Each machine has two posts that bring 200 A through the baseplate of a vacuum chamber to an evaporation boat; that makes 60 a year. Heights count from the top of the baseplate, which is 28 mm thick.

On top of the baseplate lies a flanged bush, 8 mm thick, with a 12.1 mm bore. An O-ring in its upper face, within a circle of 24 mm, must be pressed by the post. Another bush, 8 mm thick, lies underneath. Below that come a washer, an M12 nut, a cable lug 3 mm thick with a 13 mm hole, and a second nut. At height 80 mm a copper bar, 25 mm wide and 8 mm thick, is held on the post's end by one M8 x 20 screw.

The upper part stands in 1e-6 mbar, near a boat at 1,500 °C, and must not trap air. The lower nuts are tightened with about 20 N m from below.

At 200 A resistance means heat, and in vacuum little carries it away except the post itself. So it is turned from oxygen-free copper in one piece.

The shank is 12 mm thick with an M12 thread. The thread's core is the narrowest place and carries 200 ÷ 76 = 2.6 A/mm². Above the baseplate the post grows to 20 mm, which also gives the copper bar a broad contact face. Between them a collar, 30 mm across and 8 mm thick, covers the O-ring's circle and presses it.

Two flats, 17 mm apart, let a spanner hold the post while the nuts are tightened, so the torque does not twist the seal. The M8 thread in the top is 16 mm deep and takes the 12 mm of screw below the bar. A 2 mm cross hole under it lets out the air that would otherwise leak slowly into the vacuum.

The part in CadQuery (millimetres):

```python
"""Current post. M12 below the baseplate takes the nut and the cable's lug. Both nuts are tightened against its flats before bus arm and boat go on; the clamped stack then holds 20 N m."""

import cadquery as cq

POST_FLATS = 17
POST_FLATS_Z = (24, 40)
INSULATOR_T = 8
POST_H = 80
POST_L = 104
POST_M = 12
POST_COLLAR = (30, 16)
POST_TAP = 16
VENT = 2
TAP_M = 8
TAP_CORE = 6.8  # the stock drill that goes before the tap
PITCH = 1.25

r, collar, top = POST_M / 2, POST_COLLAR[0] / 2, POST_COLLAR[1]

post = (
    cq.Workplane("XZ")
    .polyline([(0, -POST_L), (r - 1.2, -POST_L), (r, 1.2 - POST_L), (r, INSULATOR_T), (collar, INSULATOR_T), (collar, top), (10, top), (10, POST_H - 0.5), (9.5, POST_H), (0, POST_H)])
    .close()
    .revolve(360, (0, 0, 0), (0, 1, 0))
)

# Blind tapped hole; the core hole runs three pitches further.
post = (
    post.faces(">Z")
    .workplane(origin=(0, 0, POST_H))
    .cboreHole(TAP_CORE, TAP_M, POST_TAP, POST_TAP + 3 * PITCH)
)

# A blind thread on the axis, in the vacuum: a cross hole lets the air out from under its screw.
vent = (
    cq.Workplane("YZ", origin=(0, 0, POST_H - POST_TAP - 1.5 * PITCH))
    .circle(VENT / 2)
    .extrude(2 * TAP_M)
)

flats = (
    cq.Workplane("XY", origin=(0, 0, POST_FLATS_Z[0]))
    .pushPoints([(0, -0.75 * POST_FLATS), (0, 0.75 * POST_FLATS)])
    .rect(2 * POST_FLATS, POST_FLATS / 2)
    .extrude(POST_FLATS_Z[1] - POST_FLATS_Z[0])
)

result = post.cut(vent).cut(flats)
```
